- A loader's tailgate is a shallow channel of 5 mm sheet, 1,000 mm wide, 80 mm deep and 920 mm high, open at top and bottom. It hangs on hinges along one upright edge and carries a 25 kg sensor rack on its back.
- This part closes the channel's end and keeps the gate from twisting as it swings. Top and bottom use the same piece.
- Inside the channel there are 990 mm between the side walls and 75 mm from the back sheet to the machine's flat rear plate. The inner corners have a 20 mm radius.
- The shut gate must not rub on the rear plate.
- Rain and engine heat; painted with the gate.
- Quantity: 20 a year.

An open channel twists easily, and this one hangs from one edge with a rack behind it. A plate across each end, welded to all three walls, holds the corners square.

Against the twist itself the caps do little, and alone they miss that part of the brief. The channel stays an open section: its back sheet has a torsion constant of 920 × 5³ / 3 = 38,300 mm⁴, and two caps add 2 × 72 × 5³ / 3 = 6,000 mm⁴, about 16%. Between its feet the rack does most of that work. Its two level rails are closed 40 × 40 × 3 mm tubes of about 37³ × 3 = 152,000 mm⁴ each, together some seven times the sheet and caps. So the rack must be bolted to the back sheet at all four feet before the gate goes into use. The 170 mm from the feet to the hinged edge are left to sheet and caps. With all its weight taken at the rails, 240 mm behind the sheet, the rack twists them with 25 × 9.81 × 0.24 = 59 N m, by 59,000 × 170 / (80,000 × 44,300) = 0.0028 rad. That is 2.6 mm over the gate's height, less than the caps' 3 mm gap to the rear plate.

I cut it by laser from 5 mm S235, the same thickness as the channel, so both sides of the weld take heat alike. It is 990 mm wide and touches both side walls.

The depth is 72 mm, which leaves 3 mm to the rear plate when the gate is shut. The two back corners have a 21 mm radius, just over the channel's 20 mm, so the plate seats against the flat walls and does not ride on the bends. A folded edge would add stiffness, but the plate already stands 72 mm deep against bending of the back sheet.

The part in FreeCAD (millimetres):

```python
"""Gate cap, lying flat. y points to the machine's rear and starts at the machine's origin; the rear plate's face is at y = GATE_Y."""

import FreeCAD as App
import Part
from FreeCAD import Vector

PLATE = 10
REAR_Y = 1235
GATE_WIDE = 1000
GATE_DEEP = 80
GATE_T = 5
GATE_R = 20
GATE_Y = REAR_Y + PLATE
GATE_BACK = GATE_Y + GATE_DEEP


def make_gate_cap():
    half = GATE_WIDE / 2 - GATE_T
    front = GATE_Y + 3
    back = GATE_BACK - GATE_T
    cap = Part.makeBox(2 * half, back - front, GATE_T, Vector(-half, front, 0))
    corners = [
        e for e in cap.Edges
        if abs(e.CenterOfMass.y - back) < 0.01 and abs(abs(e.CenterOfMass.x) - half) < 0.01
    ]
    return cap.makeFillet(GATE_R + 1, corners)


result = make_gate_cap()
Part.show(result)
```
